From the driver's seat, one must see whether the charger on the wall is charging. A lit bar near the top of its front shows this, and this part carries the light through the cover.

The cover is 3 mm thick. Its opening is a slot with round ends, 72.2 × 4.8 mm. Take the slot's centre on the cover's inner face as datum. The lamps sit on a circuit board whose front lies 8 mm behind that face. Two screw bosses at x ±38 come up to 6.2 mm below the slot's centre line; stay clear of them.

The part is fitted from inside, before the board. It must close the slot against rain (IP54) and not come out when someone picks at it from the front. It gets full sun and no other load. Make it for 20,000 chargers a year.

The bar has to pass light, close a slot and live in the sun. Polycarbonate does the first and survives knocks, and injection moulding gives the stepped shape in one piece. Plain polycarbonate yellows and turns brittle in full sun, so the bar must be moulded in a UV-stabilised grade for outdoor use.

At its root the bar is 72 × 4.6 mm, which leaves 0.1 mm all round in the slot. It stands 0.5 mm proud of the cover, so some light also leaves at its edges and can be seen from the side.

Behind the cover a flange of 78 × 9.6 mm, 1.5 mm thick, gives a bonding land at least 2.4 mm wide. That land keeps the rain out, and being larger than the slot it cannot be pulled through. It ends 4.8 mm below the centre line, clear of the screw bosses.

Flange and bar together are 5 mm thick, which would cool slowly and sink. Two pockets from behind, each 22 mm long, leave 2 mm in front over much of the length.

The part in build123d (millimetres):

```python
"""Light bar."""

from build123d import *

WALL = 3
DRAFT = 1
BAR = (72, 4.6)
CUT = Mode.SUBTRACT
level = Plane.XY.offset


def rounded(size, z=0, y=0, x=0, grow=0):
    """A rectangle (width, height, corner radius), grown all round."""
    with BuildSketch(level(z)) as sketch, Locations((x, y)):
        RectangleRounded(size[0] + 2 * grow, size[1] + 2 * grow, size[2] + grow)
    return sketch.sketch


with BuildPart() as bar:
    with BuildSketch():
        SlotOverall(*BAR)
    extrude(amount=WALL + 0.5, taper=DRAFT)
    extrude(rounded((BAR[0] + 6, BAR[1] + 5, 2)), -1.5)  # flange
    for x in (-15.5, 15.5):
        extrude(rounded((22, 2.2, 0.5), -1.5, x=x), WALL, taper=DRAFT, mode=CUT)

result = bar.part
```
